Behind the high-pressure packing of a plunger pump, this part holds the packing in place and carries off what seeps past it. Datum: the flat end of the seal retainer above it, a face from 23 to 27 mm in diameter.
- Housing: a 28 mm bore down to 5.15 mm, then a 23 mm bore whose lead-in is 0.9 mm deep.
- The packing's backing ring, 15 × 23 mm, has its near face at 6.5 mm.
- A 15 mm ceramic plunger slides through and must not be touched.
- A 2.5 mm drain hole enters the wall of the 28 mm bore, 1.5 mm below the datum.
- The part may be fitted in any rotary position.
- Load: 6.9 kN from the packing, pulsing with each stroke, in water.
- 24,000 a year.

The packing's push has to cross from the 23 mm bore to the retainer's wider face. A 5 mm collar in the 28 mm bore does that, with a 1.5 mm spigot that reaches past the lead-in, so the backing ring lies wholly in the true bore.

Since the ring can sit at any angle, a groove runs right round it, 2.5 mm wide and 25 mm across at its floor. It overlaps the drain's mouth wherever the ring's own 2 mm cross hole points. The 15.2 mm bore leaves 0.1 mm a side round the plunger, and seepage collects there.

The groove makes the weak section. If only the metal between 23 and 25 mm carried the load, that would be 75 mm² and 92 MPa. C360 brass holds it, does not rust and turns quickly from round bar.

The part in CadQuery (millimetres):

```python
"""Intermediate ring. z = 0 is the collar's lower face, where the spigot begins; the datum, the retainer's end, is at z = 5."""

import cadquery as cq

PLAY = 0.05
PLUNGER_D = 15
SEAL_BORES = [28, 23]  # retainer and packing: diameter

GLAND_D, GUIDE_BORE = SEAL_BORES[0] - PLAY, PLUNGER_D + 0.2
SPIGOT_D = SEAL_BORES[1] - PLAY
INTERMEDIATE_RING = [
    (SPIGOT_D, -1.5), (SPIGOT_D, 0), (GLAND_D, 0), (GLAND_D, 1.25), (25, 1.25), (25, 3.75), (GLAND_D, 3.75), (GLAND_D, 5),
    (GUIDE_BORE, 5), (GUIDE_BORE, -1.5),
]  # its spigot backs the packing past the bore's lead-in
RING_HOLE = 2
RING_HOLE_Z = 2.5

guide = (
    cq.Workplane("XZ")
    .polyline([(d / 2, z) for d, z in INTERMEDIATE_RING])
    .close()
    .revolve(360, (0, 0, 0), (0, 1, 0))
)

# radial hole through one wall, into the guide bore
ring_hole = (
    cq.Workplane("XZ", origin=(0, -GLAND_D / 2, RING_HOLE_Z))
    .circle(RING_HOLE / 2)
    .extrude(-8)
)

result = guide.cut(ring_hole)
```
